A force sensor at the end of a robot arm and the bracket of a laser head both have a recess in the middle, so neither can centre the other. This part goes between them.

What it meets, on one axis:
- sensor: face Ø76, recess Ø31.5 × 3, four M5 threads 12 deep on Ø50 at 0°, a Ø4.02 hole 7 deep on Ø50 at −22.5°;
- bracket: 12 mm thick, through bore Ø31.5, matching holes;
- laser head: its flat back passes beside the joint, 40 mm from the axis;
- screws: M5 × 30 from the bracket's side, with at least 7.5 mm in the sensor;
- pin: Ø4 × 20, which must stay in this part and let the head fit one way only.

The joint sees up to 30 Nm and 100 N. It must pull up flat, as an uneven face upsets the sensor. 120 a year, indoors.

Two recesses facing each other call for a disc with a pilot on both sides. It is turned from 6061. For the second side it sits in soft jaws bored in place, with the first face against their step, so the pilots are concentric and the faces parallel, which the sensor needs.

The screws set the thickness. With 30 mm less the bracket's 12, anything from 6 to 10.5 mm keeps the tips off the bottom and 7.5 mm in the thread. I take 8 mm, which leaves 10 in the sensor, twice the screw's diameter. 30 Nm loads the worst screw with 2 × 30 / (4 × 0.025) = 600 N, little for M5.

The disc is Ø78, so it supports the sensor's whole face and clears the head's back by 1 mm. The pilots are Ø31.4 × 2.5: 0.1 mm of play, and short of the recess's floor. A turning tool leaves a radius at a plain pilot's root, and one of 0.4 mm would hold the sharp edges of recess and bore about 0.2 mm off the disc's faces. So each pilot has an undercut at its root, 1 mm wide and 0.5 mm deep. In it the same radius ends at Ø31.2, clear of the Ø31.5 edges, and 1.1 mm of the pilot's length is left at full diameter to centre by. An Ø20 bore saves weight. Four 5.5 mm holes pass the screws. The pin is pressed into a reamed Ø4 hole and stands out 6 mm each side, 1 mm short of the floor of the sensor's hole. At −22.5° it lies off the screws' symmetry, so the head can't go on turned.

The model, in OpenSCAD:

```openscad
// Adapter. Z is the common axis, with the sensor above and the bracket below; the origin lies in the arm's wrist, 123 mm above the sensor's face.

$fn = 192;

FLANGE_REACH = 100;
PILOT = 0.1;
TOOL_RECESS = 31.5;
TOOL_PCD = 50;
SENSOR_HIGH = 23;
ADAPTER_D = 78;
ADAPTER_HIGH = 8;
Z_SENSOR = -FLANGE_REACH - SENSOR_HIGH;
CLEAR_M5 = 5.5;
DOWEL_D = 4;
BORE_D = 20;
PILOT_HIGH = 2.5;
PILOT_CHAMFER = 0.4;
EDGE_CHAMFER = 0.5;

UNDERCUT = 1;  // at the pilots' roots: keeps the tool's radius clear of the edges of recess and bore
UNDERCUT_DEEP = 0.5;
z0 = Z_SENSOR - ADAPTER_HIGH;
pilot_r = (TOOL_RECESS - PILOT) / 2;
root_r = pilot_r - UNDERCUT_DEEP;
eps = 0.5;

// Through holes on a pitch circle
module drill(pcd, count, d, start = 0) {
    for (k = [0 : count - 1])
        rotate([0, 0, start + 360 * k / count])
            translate([pcd / 2, 0, z0 - eps])
                cylinder(d = d, h = ADAPTER_HIGH + 2 * eps);
}

// Half the section, as corners [radius, z]
module section() {
    bottom = z0 - PILOT_HIGH;
    top = Z_SENSOR + PILOT_HIGH;
    polygon([
        [BORE_D / 2, bottom],
        [pilot_r - PILOT_CHAMFER, bottom],
        [pilot_r, bottom + PILOT_CHAMFER],
        [pilot_r, z0 - UNDERCUT],
        [root_r, z0 - UNDERCUT],
        [root_r, z0],
        [ADAPTER_D / 2 - EDGE_CHAMFER, z0],
        [ADAPTER_D / 2, z0 + EDGE_CHAMFER],
        [ADAPTER_D / 2, Z_SENSOR - EDGE_CHAMFER],
        [ADAPTER_D / 2 - EDGE_CHAMFER, Z_SENSOR],
        [root_r, Z_SENSOR],
        [root_r, Z_SENSOR + UNDERCUT],
        [pilot_r, Z_SENSOR + UNDERCUT],
        [pilot_r, top - PILOT_CHAMFER],
        [pilot_r - PILOT_CHAMFER, top],
        [BORE_D / 2, top]
    ]);
}

module adapter() {
    difference() {
        rotate_extrude() section();
        drill(TOOL_PCD, 4, CLEAR_M5);
        drill(TOOL_PCD, 1, DOWEL_D, -22.5);  // its pin also enters the sensor and the bracket: the head fits one way only
    }
}

adapter();
```
